- Infrared lamps sit round a camera lens, behind the same window. This part keeps their light from reaching the lens inside the housing, and is the ring seen round the lens.
- Datum: lens axis; z forward from the centre of a 72 mm ball whose surface the ring should meet.
- Lens: 14 mm across up to z 31.6, then 11 mm up to z 33.6. It moves slightly in z when focused. Its holder is also 14 mm across.
- Window: 15 mm bore, flat back face at z 33.2 out to 9 mm radius.
- Lamp board: face at z 21, carrying a foam ring 13.5 to 20 mm across and 2.5 mm thick when free.
- No fixing points are available on lens or board.
- Fitted by hand from the front, before the window. 100,000 a year.

With nothing to screw to, the part is trapped: foam pushes it forward and the window holds it. It is moulded in black ABS, which blocks the light and gives the visible ring its colour.

A tube runs back to z 22.6 and squeezes the foam from 2.5 to 1.6 mm, so no light passes under its end. It is 14.4 mm inside at the top and slightly wider at the open end, for draft, and clears lens and holder by at least 0.2 mm. The inner ceiling is at z 32.2, which leaves 0.6 mm above the lens's shoulder for focusing.

A shoulder of 8.6 mm radius bears on the window's back. The nose in front of it is 14.8 mm across, fills the bore with 0.1 mm to spare and ends flush with the ball.

The mouth is 11.4 mm across at the lens and opens to 13.4 mm over the last millimetre, to keep out of the picture.

The part in CadQuery (millimetres):

```python
"""Lens surround."""

import math
import cadquery as cq

BALL_R = 36
SURROUND_R = 7.5
FIT = 0.1
LEAD_IN = 0.3
SURROUND_SEAT_Z, SURROUND_END_Z, SURROUND_OUT_R = 33.2, 22.6, 8.6
LENS_D = 14
BEZEL_D = 11


def leg(hypotenuse, other):
    return math.sqrt(hypotenuse**2 - other**2)


face, tube, ceiling, mouth = leg(BALL_R, SURROUND_R), LENS_D / 2 + 0.2, SURROUND_SEAT_Z - 1, BEZEL_D / 2 + 0.2

# the tube keeps infrared light from the lens
surround = (
    cq.Workplane("XZ")
    .polyline([
        (tube + FIT, SURROUND_END_Z),
        (SURROUND_OUT_R + FIT, SURROUND_END_Z),
        (SURROUND_OUT_R, SURROUND_SEAT_Z),
        (SURROUND_R - FIT, SURROUND_SEAT_Z),
        (SURROUND_R - 1.5 * FIT, face - 0.2),
        (SURROUND_R - LEAD_IN, face),
        (SURROUND_R - 0.8, face),
        (mouth, face - 1),
        (mouth, ceiling),
        (tube, ceiling),
    ])
    .close()
    .revolve(360, (0, 0, 0), (0, 1, 0))
)

result = surround
```
